Each motor of a spraying drone sits at the end of a folding arm. This part spans from the fold to the motor's mount. Distances are from its fold end.

- The fold's socket has a 30.1 mm bore and is bonded over the first 46 mm. Two M3 screws enter it from above and below, at 40.85 mm.
- The motor mount clamps a 30 mm diameter over the last 42 mm and stops the end at 332 mm. An M3 screw from below, at 311 mm, must hold the motor upright.
- Two 4 mm leads and a 2.4 mm lead run inside.
- The motor's axis is 46 mm beyond the outer end. It lifts up to 95 N, with 3 N m of torque.
- Hired crews handle it roughly, in pesticide mist.
- 1,200 a year. Cost matters more than the last few grams.

Bending at the fold socket governs: 95 N x 332 mm = 31.5 N m. A 30 mm tube with a 1 mm wall has a section modulus of 639 mm³, so it sees 49 MPa. At the two screw holes, which lie in the most stressed fibres, the figure is 58 MPa even if the bond carried nothing. 6061-T6 yields above 240 MPa, which leaves room for the peak at the hole edges and for rough handling.

Carbon tube would be lighter. This one weighs only about 80 g, though, and aluminium costs less and dents under a clamp where a laminate can split.

The tube is sawn from drawn stock to 332 mm, drilled in a jig, deburred inside and out, and anodised. A burr left inside would cut into the leads. The socket screws get 3.2 mm holes. The key hole at the motor end is a closer 3.1 mm, which holds the motor's roll within half a degree.

CAD program (CadQuery, mm):

```python
"""Outer arm tube."""

import cadquery as cq

KEY_HOLE = 3.1
ROTOR_R, ARM_D, ARM_WALL = 700, 30, 1
FOLD_R = 310
FOLD_FLOOR = 12
SLEEVE_BACK = 18
SLEEVE_TRAVEL = 32
FOLD_SCREW_X = SLEEVE_BACK + SLEEVE_TRAVEL + 2.85  # from the middle of the fold to the socket's screws
POD_SHOULDER = 46
SADDLE_L = 42


def cross_holes(at):
    return cq.Workplane("YZ", origin=(0, 0, at)).circle(3.2 / 2).extrude(ARM_D, both=True)


def key_hole(at):
    """In an arm tube's underside (+x), near the end where the bending is least."""
    return cq.Workplane("YZ", origin=(0, 0, at)).circle(KEY_HOLE / 2).extrude(ARM_D)


OUTER_ARM_L = ROTOR_R - POD_SHOULDER - FOLD_R - FOLD_FLOOR

result = (
    cq.Workplane("XY")
    .circle(ARM_D / 2)
    .circle(ARM_D / 2 - ARM_WALL)
    .extrude(OUTER_ARM_L)
    .cut(cross_holes(FOLD_SCREW_X - FOLD_FLOOR))
    .cut(key_hole(OUTER_ARM_L - SADDLE_L / 2))
)
```
